This beam carries the auger, striking blade and vibrating gear of a concrete screed, and hangs from two lifting feet.

Datum: top face, midway between the feet; x right, y toward the finished floor, z up, in mm.

- Feet: x = ±650, each with four M10 bolts on 136 × 96.
- Auger: 170 across, axis at y = −30.5, z = −150. Its left bearing plate closes the beam at x = −1,220.
- Right bearing bracket: M10 at x = 1,139 and 1,167, y = −100.5 and 39.5; M12 jack screws at x = 1,169, y = −55.5 and −5.5.
- Blade: upright face at y = 77.5; eight M10 bolts at z = −35, every 330 from x = −1,160.
- Tilt sensor: two M6 at x = 0, y = −100.5 and −44.5. Two M10 cable clips at x = 352, y = −92.5 and 37.5.
- Load: 207 kg in all, and 1,500 N along y on the blade.
- All nuts reachable; washed daily.

The auger's top lies 65 mm below the beam's top, so depth is scarce and width is not. I fold a channel 210 mm wide and 60 mm deep, open downward, which clears the auger by 5 mm. Its front wall is the blade's mounting face, and every nut can be reached from below. A closed tube would be stiffer in twist but would hide the nuts and trap grout.

The sheet is 4 mm S355. As a hard case I put half the weight at the right end: 1,015 N × 0.63 m = 640 N·m. Over about 8,000 mm³ at the lower edges that gives 80 MPa.

The beam runs from −1,220 to 1,280, so it passes the right bearing bracket. Laser cutting places all holes in the flat before two bends form the channel, which keeps feet, bracket and blade in line. Twist under the blade's push is the weak point of an open section and should be measured.

The part in build123d (millimetres):

```python
"""Head beam, drawn where it stands on the machine: the brief's datum lies at x = 0, y = 2022.5, z = 535, and the axes point the same way."""

import math
from build123d import *

PLATE_T = 4
COLUMN_BEAM = (60, 120)
COLUMN_BEAM_Y = 1950
COLUMN_X = 650
BARREL_D = 65
CLAMP_CROWN = 10
CLAMP_DEPTH = CLAMP_CROWN + BARREL_D / 2
COLUMN_Y = COLUMN_BEAM_Y + COLUMN_BEAM[0] / 2 + CLAMP_DEPTH
HEAD_X, HEAD_L, HEAD_Y, HEAD_W, HEAD_TOP, HEAD_H = -1220, 2500, 1890, 210, 535, 60
FOOT_HOLES = [(x, y) for x in (-68, 68) for y in (-48, 48)]
AUGER_Y = 1992
HANGER_X = 1201
HANGER_HOLES = [(x, y) for x in (-62, -34) for y in (-70, 70)]
JACK_HOLES = [(-32, -25), (-32, 25)]
PLOUGH_BOLT_Z = 500
PLOUGH_BOLT_XS = [HEAD_X + 60 + 330 * k for k in range(8)]
TILT_SENSOR_AT, TILT_SENSOR_HOLES, TOP_CLIPS = (0, 1950), [(0, -28), (0, 28)], [(352, 1930), (352, 2060)]
CLEAR = {4: 4.5, 5: 5.5, 6: 6.6, 8: 9, 10: 11, 12: 13.5, 14: 15.5, 16: 17.5}  # ISO 273
SIDES = {-1: "left", 1: "right"}
UP = (0, 0, 1)
CUT = Mode.SUBTRACT


def level(z):
    """Sketches in x, y."""
    return Plane.XY.offset(z)


def across(y):
    """Sketches in x, z; extrusions go to -y."""
    return Plane.XZ.offset(-y)


def moved(spots, u=0, v=0):
    return [(a + u, b + v) for a, b in spots]


def circles(d, spots=((0, 0),), plane=Plane.XY):
    return Sketch([plane * Pos(*p) * Face(Wire.make_circle(d / 2)) for p in spots])


def set_back(corners, normal, backs):
    """A facet with each edge moved inward by its own amount."""
    count = len(corners)
    inward = [normal.cross(corners[(i + 1) % count] - corners[i]).normalized() for i in range(count)]
    straight = [inward[i - 1].dot(inward[i]) > 1 - 1e-9 for i in range(count)]
    backs = [max(backs[i], backs[i - 1] * straight[i], backs[(i + 1) % count] * straight[(i + 1) % count]) for i in range(count)]
    points = []
    for i, corner in enumerate(corners):
        m, n, c = inward[i - 1], inward[i], inward[i - 1].dot(inward[i])
        points.append(corner + n * backs[i] if straight[i] else corner + (m * (backs[i - 1] - c * backs[i]) + n * (backs[i] - c * backs[i - 1])) / (1 - c * c))
    return points


def folded(facets, t, r, out, gap=0.5):
    """Sheet metal. The facets are one face of the sheet with sharp corners, and the metal lies toward out from the first.
    Each further facet is bent, with inside radius r, from the first one that shares an edge with it; other shared edges are open corners."""
    facets = [[Vector(p) for p in f] for f in facets]
    edges = lambda f: list(zip(f, f[1:] + f[:1]))
    normal = lambda f: sum((a.cross(b) for a, b in edges(f)), Vector()).normalized()
    shared = lambda f, g: [(i, j) for i, (a, b) in enumerate(edges(f)) for j, (c, d) in enumerate(edges(g)) if min((a - d).length + (b - c).length, (a - c).length + (b - d).length) < 1e-3]
    if normal(facets[0]).dot(Vector(out)) < 0:
        facets[0].reverse()
    backs, bends = [[0] * len(f) for f in facets], []
    for k in range(1, len(facets)):
        parent, *others = [p for p in range(k) if shared(facets[p], facets[k])]
        i, j = shared(facets[parent], facets[k])[0]
        if (facets[parent][i] - facets[k][j]).length < 1e-3:
            facets[k].reverse()
            i, j = shared(facets[parent], facets[k])[0]
        (a, b), n, m = edges(facets[parent])[i], normal(facets[parent]), normal(facets[k])
        convex = n.cross(m).dot(b - a) > 0
        radius, angle = r if convex else r + t, n.get_angle(m)
        backs[parent][i] = backs[k][j] = radius * math.tan(math.radians(angle / 2))
        bends.append((parent, i, k, j, -radius if convex else radius, angle))
        for p in others:
            i, j = shared(facets[p], facets[k])[0]
            backs[p][i] = backs[k][j] = gap
    flats = [set_back(f, normal(f), b) for f, b in zip(facets, backs)]
    with BuildPart() as sheet:
        for f in flats:
            extrude(Face(Wire.make_polygon(f)), amount=t, dir=normal(f))
        for parent, i, k, j, radius, angle in bends:
            (a, b), (d, c), n = edges(flats[parent])[i], edges(flats[k])[j], normal(flats[parent])
            way = (b - a).normalized()
            a, b = a + way * max(0, (c - a).dot(way)), b + way * min(0, (d - b).dot(way))
            revolve(Face(Wire.make_polygon([a, b, b + n * t, a + n * t])), Axis(a + n * radius, way * (1 if radius < 0 else -1)), angle)
    return sheet.part


def strip(line, x0, x1):
    """The facets of a sheet from x0 to x1 whose section is a line of (y, z)."""
    return [[(x0, *a), (x1, *a), (x1, *b), (x0, *b)] for a, b in zip(line, line[1:])]


HEAD_END, HEAD_FRONT = HEAD_X + HEAD_L, HEAD_Y + HEAD_W
HANGER_TOP = HEAD_TOP - PLATE_T
PLOUGH_BOLTS = [(x, PLOUGH_BOLT_Z) for x in PLOUGH_BOLT_XS]

back, front, low = HEAD_Y + PLATE_T, HEAD_FRONT - PLATE_T, HEAD_TOP - HEAD_H
rear, top, ahead = strip([(back, low), (back, HANGER_TOP), (front, HANGER_TOP), (front, low)], HEAD_X, HEAD_END)
bolts = [h for s in SIDES for h in moved(FOOT_HOLES, s * COLUMN_X, COLUMN_Y)] + moved(HANGER_HOLES, HANGER_X, AUGER_Y) + TOP_CLIPS
with BuildPart() as p:
    add(folded([top, rear, ahead], PLATE_T, 5, UP))
    extrude(circles(CLEAR[10], bolts, level(HEAD_TOP)), amount=-PLATE_T, mode=CUT)
    extrude(circles(CLEAR[12], moved(JACK_HOLES, HANGER_X, AUGER_Y), level(HEAD_TOP)), amount=-PLATE_T, mode=CUT)
    extrude(circles(CLEAR[6], moved(TILT_SENSOR_HOLES, *TILT_SENSOR_AT), level(HEAD_TOP)), amount=-PLATE_T, mode=CUT)
    extrude(circles(CLEAR[10], PLOUGH_BOLTS, across(HEAD_FRONT)), amount=PLATE_T, mode=CUT)

result = p.part
```
